We need a support for the launcher's firing harness on the roof of a satellite deployer. It also has to clamp the roof's thermal blanket.

- The roof is 6 mm thick, with one M4 tapped hole. Take that hole, at the blanket's top face, as the datum.
- Blanket and tape under the support: 0.6 mm together.
- The harness runs lengthwise, up to 6 mm thick. Its centre passes 12.5 mm above the datum, and it is to be held about 12 mm along from it.
- A small cable clip with an M2.5 screw sits 22 mm above the datum, over the harness.
- Side edge of the roof: 11 mm from the hole.

Allow for a 30 N tug on the clip in any direction. It flies once, in vacuum. Three a year.

The support needs a flat foot on the blanket and an upright across the harness. At three a year I mill both from one block of 7075, upright on top. A cutter leaves the inside corner square, where bent sheet would have a radius.

The foot is 21 x 14 x 4 mm with a 4.5 mm hole for an M4 screw. At 14 mm wide it stays 4 mm inside the roof's edge. An M4 x 10 leaves 5.4 mm of thread in the roof.

The upright is 3 mm thick and rises to 27 mm. A 7 mm hole passes the harness, and an M2.5 thread above it takes the clip. The tug bends it most at the harness hole, 1 mm below its middle, where 7.3 mm of width is left: 30 N x 10.5 mm / (7.3 x 3² / 6) = 29 MPa, far below what 7075 bears. The strong alloy suits a thread only 3 mm deep. The upright's holes are drilled in a jig; the piece is tumbled.

CAD program (CadQuery, mm):

```python
"""Harness bracket."""

import cadquery as cq

CLEAR = {1.6: 1.8, 2: 2.4, 2.5: 2.9, 3: 3.4, 4: 4.5}  # clearance holes, by thread
BRACKET_T = 4


def make_harness_bracket():
    """Carries the launcher's firing harness, and clamps the top blanket under its foot."""
    foot = (
        cq.Workplane("XY")
        .box(21, 14, BRACKET_T, centered=(False, True, False))
        .translate((-7, 0, 0))
        .edges("|Z and <X")
        .fillet(6)
        .faces(">Z")
        .workplane(origin=(0, 0, BRACKET_T))
        .hole(CLEAR[4])
    )
    wall = (
        cq.Workplane("XY", origin=(11, 0, BRACKET_T))
        .box(3, 14, 27 - BRACKET_T, centered=(False, True, False))
    )
    bracket = foot.union(wall)
    bracket = bracket.faces(">X").workplane(origin=(14, 0, 0)).pushPoints([(0, 22)]).hole(2.5)
    bracket = bracket.faces(">X").workplane(origin=(14, 0, 0)).pushPoints([(0, 12.5)]).hole(7)
    return bracket


result = make_harness_bracket()
```
